A test machine stands on an 18 mm steel deck plate with a frame under its edges. Two cross members stiffen the plate between the frame's long sides.

- The long sides' inner faces are 1,380 mm apart. The frame is 40 mm high and touches the plate's underside.
- One member lies centrally under two columns, which stand 120 mm to each side of its middle.
- Each column presses down with 3.5 kN in work and 6 kN in a rare overload.
- Threaded holes through the plate, 71 mm to each side of the member's centre line, must stay open.
- The floor is 82 mm below the plate.
- Dry indoor use. 60 pieces a year, both places alike.

The member has to carry 6 kN at two points, each 570 from its nearer end: 3.4 kN m. I use 60 x 40 x 4 tube in S235, laid flat so that it is level with the frame, and weld it along the plate.

That weld matters. Alone, the tube has 8.4 cm³ and would see about 400 MPa. Together with a 300 wide strip of the plate it has about 18 cm³, which gives 186 MPa in the overload and about 110 MPa in work.

The 60 width leaves the threaded holes 71 out well clear. The ends are sawn square at 1,380, because they butt against flat tube sides and need no mitre. There are no holes. The tube is painted with the finished deck.

CAD program (CadQuery, mm):

```python
"""Deck cross tube."""

import cadquery as cq

DECK_W = 1500
FRAME_W, FRAME_H, FRAME_WALL, FRAME_R = 60, 40, 4, 6


def tube_section(width, height, wall, radius):
    return (
        cq.Sketch()
        .rect(width, height)
        .vertices()
        .fillet(radius)
        .reset()
        .face(
            cq.Sketch()
            .rect(width - 2 * wall, height - 2 * wall)
            .vertices()
            .fillet(radius - wall),
            mode="s",
        )
    )


length = DECK_W - 2 * FRAME_W

result = (
    cq.Workplane("XY")
    .placeSketch(tube_section(FRAME_W, FRAME_H, FRAME_WALL, FRAME_R))
    .extrude(length / 2, both=True)
)
```
